- Drives one prosthetic finger by pushing a bronze nut, and must hold it when the motor is off.
- Datum: top face of the bearing block; heights in mm, up toward the nut.
- The nut is threaded M4 x 0.7. Its lower end travels from 0 to 8.5; its bore is 15 deep, with 13.9 of thread.
- A thrust bearing, 4 x 9 x 4, stands from -9.3 to -5.3 and takes the push.
- A bronze retainer with a 4 mm bore fills -4.25 to 0. It guides the screw and takes its pull, with 0.05 of end play.
- The gearmotor's tang, 1.48 thick, reaches from -9.7 to -7.2. It must pass torque only.
- 290 N of push, 120 mNm and 615 rpm.
- Grease, behind a wiper; 600 a year.

The screw has one job for each length, so it is a turned part, in 303 stainless, with ground journals.

From below, a 4 mm long journal, 3.995 mm in diameter, centres the thrust bearing. A collar, 7 mm across and 1 mm thick, sits on it and takes the push. The collar's top is at -4.3, which leaves the 0.05 mm under the retainer. Above it a 3.96 mm journal runs in the retainer's bore.

A relief of 3 mm diameter, 1.5 mm long, lets the threading tool run out. It is the thinnest section that carries the thrust: 290 N gives 290 / 7.07 = 41 MPa.

The M4 thread is 12.8 mm long. With the nut down it fits into the 13.9 mm of thread. With the nut 8.5 mm up, 3.8 mm of full thread are still engaged, short of the 0.5 mm chamfer at the tip. The lead angle of 3.6° keeps the nut from driving the screw. A slot of 1.5 x 2.5 mm in the lower end takes the tang and leaves 0.4 mm beyond it, so no thrust reaches the motor.

CAD program (OpenSCAD, mm):

```openscad
// Lead screw. Its collar is shut in between the thrust bearing below and the bronze retainer above.

$fn = 96;

JOURNAL_PLAY = 0.005;
RUNNING_PLAY = 0.04;
LEAD_IN = 0.3;
SCREW_D = 4;
SCREW_TIP = -18.2;
RELIEF_D = 3;
RELIEF_L = 1.5;
COLLAR_D = 7;
COLLAR_T = 1;
COLLAR_PLAY = 0.05;
TANG_T = 1.5;
TANG_L = 2.5;
THRUST_BEARING = [4, 9, 4];
RETAINER_L = 4.25;
COLLAR_Z = -RETAINER_L - COLLAR_PLAY - COLLAR_T;
STACK_L = THRUST_BEARING[2] - COLLAR_Z;
BLOCK_TOP = -31;
eps = 0.01;

module shaft() {
    journal_r = (THRUST_BEARING[0] - JOURNAL_PLAY) / 2;
    running_r = (SCREW_D - RUNNING_PLAY) / 2;
    screw_l = SCREW_TIP - BLOCK_TOP;
    tip_chamfer = (SCREW_D - RELIEF_D) / 2;

    rotate_extrude()
        polygon([
            [0, -STACK_L],
            [journal_r - LEAD_IN, -STACK_L],
            [journal_r, -STACK_L + LEAD_IN],
            [journal_r, COLLAR_Z],
            [COLLAR_D / 2, COLLAR_Z],
            [COLLAR_D / 2, COLLAR_Z + COLLAR_T],
            [running_r, COLLAR_Z + COLLAR_T],
            [running_r, -RELIEF_L],
            [RELIEF_D / 2, -RELIEF_L],
            [RELIEF_D / 2, 0],
            [SCREW_D / 2, 0],
            [SCREW_D / 2, screw_l - tip_chamfer],
            [SCREW_D / 2 - tip_chamfer, screw_l],
            [0, screw_l]
        ]);
}

difference() {
    shaft();
    // slot for the gearhead's tang
    translate([-SCREW_D, -TANG_T / 2, -STACK_L - eps])
        cube([2 * SCREW_D, TANG_T, TANG_L + eps]);
}
```
